Magnets on the inside of an outer-rotor motor need a ring behind them that closes their magnetic circuit and holds them against centrifugal force.

Heights are from the ledge on which the ring stands:

- Carrier disc: 83.94 mm spigot, 3 mm high, for a bonded fit. Its top 1 mm has 42 slots, 5.1 mm wide, that take the magnets' ends.
- 42 magnets with alternating poles, 5 mm wide, 1.6 mm thick and 7 mm long, from height 2 to 9. Their backs are curved to 84 mm diameter. They give about 1.05 T.
- Fixed housing: 87.6 mm bore round the ring, and a face at height 9.6. The ring must not touch either.
- Speed up to 2,340 rpm, indoors.
- 1,500 a year.

The ring has to carry flux, so it must be iron; plain S235 is enough, because the field stands still in it as it turns with the magnets.

Half of each magnet's flux goes round either way. With a 1.5 mm wall that gives 2.5 × 1.05/1.5 = 1.75 T, near the steel's saturation, so a thinner wall would cost torque. A thicker one has no room: at 87 mm outside, the housing is 0.3 mm away.

The bore is 84 mm, which fits both the spigot and the magnets' backs. The length is 9 mm, flush with the magnets' front ends and 0.6 mm short of the housing.

It is turned from tube, inside and outside in one chucking, so the wall is even and the rotor needs little balancing. All edges have 0.3 mm chamfers. Zinc plating of 5 µm keeps rust off.

CAD program (CadQuery, mm):

```python
"""Rotor yoke."""

import cadquery as cq

EDGE = 0.2
Z_STACK = 19.5
STATOR_D = 80
STACK_H = 6
AIR_GAP = 0.4
MAGNET_T = 1.6
MAGNET_L = 7
YOKE_T = 1.5
MAGNET_BORE = STATOR_D + 2 * AIR_GAP
YOKE_BORE = MAGNET_BORE + 2 * MAGNET_T
ROTOR_D = YOKE_BORE + 2 * YOKE_T
Z_MAGNET = Z_STACK + (STACK_H - MAGNET_L) / 2
Z_YOKE = 17


def yoke_length():
    return Z_MAGNET + MAGNET_L - Z_YOKE


yoke = (
    cq.Workplane("XY")
    .circle(ROTOR_D / 2)
    .circle(YOKE_BORE / 2)
    .extrude(yoke_length())
    .edges("%CIRCLE")
    .chamfer(1.5 * EDGE)
)

result = yoke
```
